The selector on the front of a motor starter turns to three positions, 45° apart: Hand, Off and Auto. It needs a plate that names them above the knob and cannot turn.

Datum: the selector's axis on the cover's flat outer face. The selector's barrel is 30 mm in diameter and passes through a 30.5 mm hole. A key on it, 4.4 mm wide, reaches 17.45 mm above the axis and stands 1 mm proud of the cover. A ring nut, 35 mm across, is tightened from the front over barrel and key and holds the plate against the cover. The seal is behind the cover, so the plate need not be watertight.

The nearest control begins 76 mm to the right. The front is hosed and wiped, and the words must last. Annual quantity: 4,000.

Words that are wiped and hosed for years should be cut into the plate, not printed on it, so the blank is made of engraving acrylic. A laser cuts the outline and the keyed hole, with no tool to pay for at 4,000 a year.

The plate is 54 × 67 mm, with its middle 12 mm above the selector's axis. That leaves 28 mm between the ring nut and the top edge for the three words, and only 4 mm below the nut, where nothing is written.

The hole is 30.5 mm, like the cover's. Its notch is 4.8 mm wide and reaches 17.75 mm above the axis, so the selector's 4.4 mm key holds the plate upright with 0.2 mm of play at each side. Thickness is 1.5 mm because the key stands 1 mm proud: the nut then clamps the plate with 0.5 mm to spare. A 1 mm plate would let the nut land on the key.

The model, in FreeCAD:

```python
"""Legend plate."""

import FreeCAD as App
import Part
from FreeCAD import Vector

CONTROL_HOLE, NOTCH_W, NOTCH_TOP = 30.5, 4.8, 17.75  # IEC 60947-5-1 D30
LEGEND_W, LEGEND_H, LEGEND_T, LEGEND_RISE = 54, 67, 1.5, 12


def slab(w, h, z0, z1, at=(0, 0), r=0):
    """Makes a plate from z0 to z1, centred at a place, with rounded upright edges."""
    x, y = at
    solid = Part.makeBox(w, h, z1 - z0, Vector(x - w / 2, y - h / 2, z0))
    if r:
        upright = [e for e in solid.Edges if abs(e.Vertexes[0].Z - e.Vertexes[1].Z) > 1e-6]
        solid = solid.makeFillet(r, upright)
    return solid


def keyed_hole(solid, z0, z1, at=(0, 0)):
    x, y = at
    bore = Part.makeCylinder(CONTROL_HOLE / 2, z1 - z0, Vector(x, y, z0))
    notch = slab(NOTCH_W, 10, z0, z1, (x, y + NOTCH_TOP - 5), r=1.5)
    return solid.cut(bore).cut(notch)


part = slab(LEGEND_W, LEGEND_H, 0, LEGEND_T, (0, LEGEND_RISE), r=1)
part = keyed_hole(part, 0, LEGEND_T)

result = part.removeSplitter()
Part.show(result)
```
